Design the load-bearing half of a sprung hip pod. Datum: hip axis in the seam with the cover; x along the tail, y up across it, z outward, in mm.

- Hip bearing: 16 across, flange 18 × 1.1, seated at z -7.2.
- Rocker pin, 4 across, at (32.3, 17); the rocker's underside is at z -4.4.
- Bearing cap: underside at z 4.7, M3 screws at (15, 14.5) and (28, -14.6), 3 mm dowel at (-7.2, 15.4).
- Lever: 3 thick at z -4, sweeping from -176° to -46°. Rubber stops, bore 6.5, at (-27.6, 8.1) and (28, -14.6), from z -7.7.
- Spring, 17 across, on the x axis; its 5 mm screw journal thrusts on x 78 with 285 N. The screw's nut, with flats 17 apart, slides without turning and stops at x 66.7.
- Click plate for the screw's knob: 16 across, 1 thick, on the tail's end at x 82; two notches, 2.3 high and from y ±6.75 outward, key it just below the seam.
- Hip plate: flat at z -12, M3 at radius 24, at 65°, 185° and 285°, each with a recess 6.6 across and 2 deep.
- Cover: rim R42, tail end at x 82, 23 wide; 2.9 mm screws from behind at (-17.5, 19.2), (50, 12.6), (45, -12.3). Its screw bosses, 6.4 across, reach down to z -7.3, and its lip closes the lever's slot down to z -2.

A crouch puts 17 N m on the front stop. Sweat, lint; 10,000 yearly.

The spring never goes slack and presses with up to 285 N, so a plastic base would creep and let the bearing and pin drift apart. Die-cast A380 holds them, and one shot gives all the posts and bosses. Walls are about 2.8 mm at the rim, thinning to 1.8 along the tail, and 2.5 in the floor. Posts and bosses have 2° of draft. The end wall and the lugs' front and rear have only 0.6°, which keeps the screw's thrust face nearly square, so the die must be polished there along its draw. The tongue behind the cover's rim, 1.5 mm high, is drawn with no draft and would drag in the die; it must get 2° on both faces, which takes 0.05 mm off each at its tip.

Only the fits are machined: the 16 mm bearing seat, the pin and dowel holes reamed 0.02 mm under size to grip, and the M3 threads.

- The screw's thrust goes into a 4 mm end wall and two lugs that rise 6 mm past the seam on either side of the journal, so the load stays on metal both above and below the axis.
- The rim is cut down 6 mm over the lever's sweep, and 9 to 10.5° past the lever's middle at the ends.
- Ribs in the tail cradle the spring.
- Three spigots, 6.4 mm across and 2 long, locate the pod on the hip plate and take the crouch load off the screws.

The model, in CadQuery:

```python
"""Left pod base."""

import math
import cadquery as cq

LEAST_DRAFT = 0.6
CAST_DRAFT = 2
SHUT_DRAFT = 4  # where a mould's halves shut on each other
TAIL_DROOP = 30  # the pod's tail below level
STANDING, EXTENSION, FLEXION = -14, 30, 100  # degrees: the lever's swing when the wearer stands, and how far the thigh swings back and forward from there
HIP_BACK, HIP_FORWARD = STANDING - EXTENSION, STANDING + FLEXION
POD_R, TAIL_R, TAIL_L, END_WALL = 42, 11.5, 82, 4
UPPER_FLANK = [(0, 42, 68), (23, 33, 66), (42, 25, 66), (60, 17.5, 69), (73, 13, 77)]  # on the axis, out from it, slant
LOWER_FLANK = [(0, 42, -58), (22, 29, -56), (38, 21, -64), (54, 15, -76), (70, 12.4, -85)]
COVER_ROOM = [(0, 0, 40, 9.7), (1.7, 2.2, 39.7, 9.5), (6.7, 6, 31.2, 7.8), (11.2, 8.3, 21.4, 5.3), (13.4, 9.5, 5, 1.6)]
BASE_OUT = [(0, 0, 41.3, 11.5), (-5, -5, 40.6, 10.5), (-9.4, -9.4, 38.7, 7.3), (-12, -12, 35.5, 3)]
BASE_ROOM = [(0, 0, 38.5, 9.7), (-4.2, -4.2, 38, 8.9), (-7.6, -7.6, 36.6, 6.4), (-9.5, -9.5, 34.3, 3)]
BASE_BACK, BASE_FLOOR = BASE_OUT[-1][0], BASE_ROOM[-1][0]
LEVER_Z = -4
LEVER_T = 3
LEVER_W = 10
SLOT_W = 4
ARM_ANGLE = 30
LEVER_AT = TAIL_DROOP - 90 - ARM_ANGLE  # the arm's bearing from the tail
SLOT_PAST = (10.5, 9)  # the slot runs this far past each end of the swing
GATE_W, GATE_H = 8, 1.5  # a flat on the base's rim, where the gate is trimmed
TONGUE_SPAN, TONGUE_H, TONGUE_T, TONGUE_PLAY = (72, 166), 1.5, 1, 0.2
PIVOT_COLLAR_T = 0.9
END_FLOAT = 0.2
BEARING_D = 16
BEARING_FLANGE_T = 1.1
BEARING_BOSS, BEARING_GAP = 21, 0.6
CAM_T = 5
ROCKER_AT = (32.3, 17)
ROCKER_W = 8.8
ROCKER_PLAY = 0.2
ROCKER_BUSH = (4, 5.5, 6)
ROCKER_BOSS = 8.5
GUIDE_PLAY = 0.2
GUIDE_Y = 3.3
GUIDE_W = 1.4
GUIDE_FROM = 26
SPRING_D = 17
SEAT_T = 2.2
SEAT_TRAVEL = 6
COLLAR_T = 2
JOURNAL_D = 5
SHIM_T = 0.5
THRUST_T = 0.6
LUG_H = 6
LUG_FOOT = 7.2
LUG_TOP = 4.6
CLICK_D = 16
CLICK_T = 1
TENON_Y = 6.9
TENON_H = 2
BUFFER_D = 10
BUFFER_Z = -7.7
BUFFER_ALONG = (30, 27)
CLEAR_D = 3.2
SCREW_HEAD = 6.2
BOSS_D = 6.4
BOSS_SINK = 0.8
TAP_D, TAP_DRILL, TAP_DEPTH, TAP_HOLE = 3, 2.5, 7.5, 9.5  # M3
CAP_T = 2
CAP_SCREW_AT = (15, 14.5)
PIN_GRIP = 0.02  # the holes that hold dowel pins are reamed so much under size
DOWEL_D, DOWEL_L, DOWEL_AT = 3, 8, (-7.2, 15.4)  # with the rocker's pin it lines the cap's bearing up with the base's
COVER_SCREWS, COVER_SEAT, COVER_BOSS_Z = [(-17.5, 19.2), (50, 12.6), (45, -12.3)], -9.3, -7.3
PLATE_SCREW_R, PLATE_SCREW_AT, PLATE_SPIGOT = 24, (65, 185, 285), 2


def polar(radius, angle, origin=(0, 0)):
    a = math.radians(angle)
    return cq.Vector(origin) + cq.Vector(radius * math.cos(a), radius * math.sin(a))


def tan(angle):
    return math.tan(math.radians(angle))


def sector(start, end, radius, z):
    """A fan about the hip axis, counter-clockwise from start to end."""
    rim = [polar(radius, start + (end - start) * k / 4, (0, 0, z)) for k in range(5)]
    return cq.Wire.makePolygon([cq.Vector(0, 0, z), *rim], close=True)


def oblong(x0, x1, y0, y1, z=0):
    return cq.Wire.makePolygon([cq.Vector(x, y, z) for x, y in ((x0, y0), (x1, y0), (x1, y1), (x0, y1))], close=True)


def drafted(x0, x1, y0, y1, z, height, draft):
    """A block that stands on an oblong at z and narrows by the draft along its height."""
    lean = abs(height) * tan(draft)
    return cq.Solid.makeLoft([oblong(x0, x1, y0, y1, z),
                              oblong(x0 + lean, x1 - lean, y0 + lean, y1 - lean, z + height)], True)


def cones(points, z, low_r, high_r, height):
    """Upright cones with their low ends at z."""
    cone = cq.Solid.makeCone(low_r, high_r, height)
    return cq.Workplane(origin=(0, 0, z)).pushPoints(points).eachpoint(lambda loc: cone.moved(loc))


PLATE_SCREWS = [polar(PLATE_SCREW_R, angle) for angle in PLATE_SCREW_AT]  # in the pod


def teardrop(z, z_tail, radius, half, length):
    """One level of the pod: round about the hip axis, and running out along the tail."""
    def spot(x, y):
        return cq.Vector(x, y, z + (z_tail - z) * x / TAIL_L)

    def flank(rows, way):
        outs = [polar(half + (r - TAIL_R) * (radius - half) / (POD_R - TAIL_R), slant, (x * length / TAIL_L, 0)) for x, r, slant in rows]
        points = [*(spot(p.x, p.y) for p in outs), spot(length - abs(z_tail) * tan(LEAST_DRAFT), way * half)]
        starts, ends = polar(1, rows[0][2] - 90 * way), polar(1, -5 * way)
        edge = cq.Edge.makeSpline(points, tangents=[spot(t.x, t.y) - spot(0, 0) for t in (starts, ends)])
        return edge, points[0], points[-1]

    upper, upper_start, upper_end = flank(UPPER_FLANK, 1)
    lower, lower_start, lower_end = flank(LOWER_FLANK, -1)
    nose = cq.Edge.makeThreePointArc(upper_start, spot(-radius, 0), lower_start)
    return cq.Wire.assembleEdges([nose, lower, cq.Edge.makeLine(lower_end, upper_end), upper])


def pod_loft(rows, length=TAIL_L):
    return cq.Workplane(obj=cq.Solid.makeLoft([teardrop(*row, length) for row in rows]))


GUIDE_Z = SPRING_D / 2 + GUIDE_PLAY
PIVOT_LOW, PIVOT_HIGH = LEVER_Z - LEVER_T / 2 - BEARING_GAP, CAM_T / 2 + PIVOT_COLLAR_T  # the shoulders that the bearings stand on
BASE_SEAT_Z, CAP_Z = PIVOT_LOW - BEARING_FLANGE_T, PIVOT_HIGH + BEARING_FLANGE_T + END_FLOAT
ROCKER_SEAT_Z = -ROCKER_W / 2 - ROCKER_PLAY
THRUST_X = TAIL_L - END_WALL - SHIM_T - THRUST_T  # the collar's face on its washers
SEAT_X = THRUST_X - COLLAR_T - SEAT_T - SEAT_TRAVEL / 2  # the spring's rear end, at middle strength
BUFFERS = [polar(x, LEVER_AT - swing) + polar(way * (LEVER_W + BUFFER_D) / 2, LEVER_AT - swing + 90)
           for x, way, swing in zip(BUFFER_ALONG, (1, -1), (HIP_BACK, HIP_FORWARD))]
CAP_SCREWS = [cq.Vector(CAP_SCREW_AT), BUFFERS[0]]
DOWEL_DEPTH = DOWEL_L - CAP_T + 1
SLOT = (LEVER_AT - HIP_FORWARD - SLOT_PAST[0], LEVER_AT - HIP_BACK + SLOT_PAST[1])


def thrust_lugs():
    """Two prongs carry the base's end wall up beside the adjuster, so that the spring bears on metal alone."""
    front, rear, lean = TAIL_L - END_WALL, TAIL_L, LUG_H * tan(LEAST_DRAFT)
    inner = JOURNAL_D / 2 + 0.1
    return [cq.Solid.makeLoft([oblong(front, rear, *sorted((way * inner, way * LUG_FOOT))),
                               oblong(front + lean, rear - lean, *sorted((way * (inner + LUG_H * tan(CAST_DRAFT)), way * LUG_TOP)), LUG_H)], True)
            for way in (1, -1)]


def tail_ribs():
    """Ribs that cradle plunger and spring, keep the seat from turning and end its travel."""
    stop = SEAT_X - SEAT_TRAVEL / 2 - SPRING_D / 4 * tan(CAST_DRAFT)
    ribs = cq.Workplane(obj=drafted(stop - 1.5, stop, -25, 25, 0, -15, -CAST_DRAFT))
    ribs = ribs.cut(cq.Workplane("YZ").circle(GUIDE_Z + 0.15).extrude(TAIL_L))
    for y in (-GUIDE_Y, GUIDE_Y):
        ribs = ribs.union(drafted(GUIDE_FROM, TAIL_L, y - GUIDE_W / 2, y + GUIDE_W / 2, -GUIDE_Z, -7, -CAST_DRAFT))
    return ribs


def lever_slot(radius):
    height = SLOT_W / 2 - LEVER_Z
    floor = sector(*SLOT, radius, LEVER_Z - SLOT_W / 2)
    mouth = floor.offset2D(height * tan(SHUT_DRAFT), "intersection")[0].moved(cq.Location(cq.Vector(0, 0, height)))
    slot = cq.Workplane(obj=cq.Solid.makeLoft([floor, mouth], True))
    return slot.cut(cq.Workplane().circle(POD_R - 7).extrude(-BASE_BACK, both=True))


def pod_base_casting():
    def posts(points, diameter, top):
        height = top - (BASE_FLOOR - 1)
        return cones(points, BASE_FLOOR - 1, diameter / 2 + height * tan(CAST_DRAFT), diameter / 2, height)

    room = (
        pod_loft(BASE_ROOM, TAIL_L - END_WALL)
        .cut(tail_ribs())
        .cut(posts([(0, 0)], BEARING_BOSS, BASE_SEAT_Z))
        .cut(posts([ROCKER_AT], ROCKER_BOSS, ROCKER_SEAT_Z))
        .cut(posts(BUFFERS, BUFFER_D - 1.5, BUFFER_Z))
        .cut(posts(COVER_SCREWS, SCREW_HEAD + 3.2, COVER_BOSS_Z + BOSS_SINK))
        .cut(posts(PLATE_SCREWS, BOSS_D, LEVER_Z - SLOT_W / 2 - 0.2))
    )
    base = (
        pod_loft(BASE_OUT)
        .cut(room)
        .cut(lever_slot(POD_R + 15))
        .union(posts([CAP_SCREW_AT, DOWEL_AT, *BUFFERS], BOSS_D, CAP_Z))
    )
    base = (
        base.edges()
        .filter(lambda e: e.geomType() == "CIRCLE" and e.IsClosed() and abs(e.Center().z - BASE_FLOOR) < 0.01)
        .fillet(0.5)
    )

    tongue = (  # a tongue behind the cover's rim
        cq.Workplane("XZ")
        .moveTo(COVER_ROOM[1][2] - TONGUE_PLAY - TONGUE_T, -0.5)
        .rect(TONGUE_T, TONGUE_H + 0.5, centered=False)
        .revolve(TONGUE_SPAN[1] - TONGUE_SPAN[0], (0, 0), (0, 1))
        .rotate((0, 0, 0), (0, 0, 1), TONGUE_SPAN[0])
    )
    base = (
        base.union(tongue)
        .union(drafted(-GATE_W / 2, GATE_W / 2, BASE_OUT[0][2] - 2, BASE_OUT[0][2], 0, -GATE_H, CAST_DRAFT))
        # spigots that locate the pod on its plate
        .union(cones(PLATE_SCREWS, BASE_BACK - PLATE_SPIGOT, BOSS_D / 2 - PLATE_SPIGOT * tan(CAST_DRAFT), BOSS_D / 2, PLATE_SPIGOT))
        .cut(cones([(0, 0)], BASE_BACK, BEARING_D / 2 - 0.8, BEARING_D / 2 - 0.5, BASE_SEAT_Z - BASE_BACK))
        .cut(cones(COVER_SCREWS, COVER_SEAT - 4, SCREW_HEAD / 2 + 0.2, SCREW_HEAD / 2, 4))
        .cut(cones(COVER_SCREWS, COVER_SEAT, CLEAR_D / 2, CLEAR_D / 2 + 0.2, 4))
        .cut(cones(COVER_SCREWS, COVER_BOSS_Z, BOSS_D / 2 + 0.1, BOSS_D / 2 + 0.1 - COVER_BOSS_Z * tan(CAST_DRAFT), -COVER_BOSS_Z))
        .cut(cq.Workplane("YZ", origin=(THRUST_X - 1, 0, 0)).circle(JOURNAL_D / 2 + 0.1).extrude(2 * END_WALL))
    )
    for lug in thrust_lugs():
        base = base.union(lug)
    for way in (1, -1):
        base = base.union(drafted(TAIL_L - 1, TAIL_L + CLICK_T, *sorted((way * TENON_Y, way * CLICK_D / 2)), 0, -TENON_H, CAST_DRAFT))
    return base


def make_left_pod_base():
    def level(z):
        return cq.Workplane(origin=(0, 0, z))

    return (
        pod_base_casting()
        .copyWorkplane(level(BASE_SEAT_Z))
        .pushPoints([(0, 0)])
        .cskHole(BEARING_D, BEARING_D + 0.6, 90, -BASE_BACK)
        .copyWorkplane(level(ROCKER_SEAT_Z))
        .pushPoints([ROCKER_AT])
        .cskHole(ROCKER_BUSH[0] - PIN_GRIP, ROCKER_BUSH[0] + 0.6, 90, -BASE_BACK)
        .copyWorkplane(level(CAP_Z))
        .pushPoints([DOWEL_AT])
        .cskHole(DOWEL_D - PIN_GRIP, DOWEL_D + 0.6, 90, DOWEL_DEPTH)
        .copyWorkplane(level(0))
        .pushPoints(PLATE_SCREWS)
        .hole(TAP_D, -3 * BASE_BACK / 2)
        .copyWorkplane(level(CAP_Z))
        .pushPoints(CAP_SCREWS)
        .hole(TAP_D, TAP_DEPTH)
        .pushPoints(CAP_SCREWS)
        .hole(TAP_DRILL, TAP_HOLE)
    )


result = make_left_pod_base()
```
